When a motor overload relay trips, one lever must close a signal contact and open the control contact. Dimensions are from its pivot axis, z toward the operator.

- Bearings: open slots 3.2 wide, in posts 4.4 apart whose caps end at 7.5 either side of the middle. Barriers begin at 8.8.
- Signal bridge at x = -8: its top face is held at z = -5 when set, and it rises 2.5 on tripping. Its spring pushes with 3.3 N, falling to 2.6 N.
- Control bridge at x = +8: top face at z = -2.5, untouched when set, pushed down at least 1.5 on tripping against 1.4 N.
- Latch: flat underside at z = 4.5, reaching to x = -13 when set. It must release after moving 3 toward -x.
- Reset plate: from x = -9.5 to 10, its underside comes down from z = 8 to z = 4.
- A recess for the latched end has its floor at z = -0.5 and ends at x = -17.3.
- Up to 70 °C, flame retardant; 20,000 a year.

The signal bridge's own spring supplies the tripping force, so the lever only has to pass it on. I mould it in glass-filled PBT, 4 mm thick, with a 3 mm pivot pin 15.4 mm long in the same piece.

Rounded feet of 1.5 mm radius sit at x = ±8. The left one reaches z = -5 and holds the signal contact open. The right one ends at z = -2, so 0.5 mm of air leaves the control contact its full force.

On release the left foot rises 2.5 mm, which turns the lever about 17°. The right foot then pushes its bridge down 1.8 mm. The remaining 2.6 N on one side outweighs 1.4 N on the other.

A tail runs to x = -16, under the latch by exactly the 3 mm it must travel. The latch holds back only about 2 N. At full reset the tail dips about 1 mm below the latch, which can then slide back over it.

CAD program (OpenSCAD, mm):

```openscad
// Rocker. Drawn lying about its pivot: y here is z above, toward the operator.
// The long leg holds the signal contact open; the short one opens the control contact.

$fn = 96;

PIP_H = 1;
CONTROL_BRIDGE = [7, 23, 4, 1];
SLIDE_Z = 84;
PEG_D = 3;
TAIL_X = -16;
SWITCH_Z = 79;
PIVOT_Z = 79.5;
ROCKER_ARM = 8;
ROCKER_T = 4;
TRIP_GAP = 2.5;
BREAK_Z = SWITCH_Z - 2 * PIP_H - CONTROL_BRIDGE[3];

top = SLIDE_Z - PIVOT_Z;
short = BREAK_Z + 3 - PIVOT_Z;
long = short - 0.5 - TRIP_GAP;
inner = ROCKER_ARM - 1.5;
outer = ROCKER_ARM + 1.5;

module profile() {
    polygon([
        [TAIL_X, top], [TAIL_X, 1.5], [-outer, 1.5], [-outer, long],
        [-inner, long], [-inner, 0.5], [inner, 0.5], [inner, short],
        [outer, short], [outer, 3], [-5, 3], [-6, top]
    ]);
    for (p = [[-ROCKER_ARM, long], [ROCKER_ARM, short]])
        translate(p) circle(r = 1.5);
    circle(r = 2.2);
}

union() {
    linear_extrude(height = ROCKER_T, center = true) profile();
    cylinder(d = PEG_D, h = 15.4, center = true);
}
```
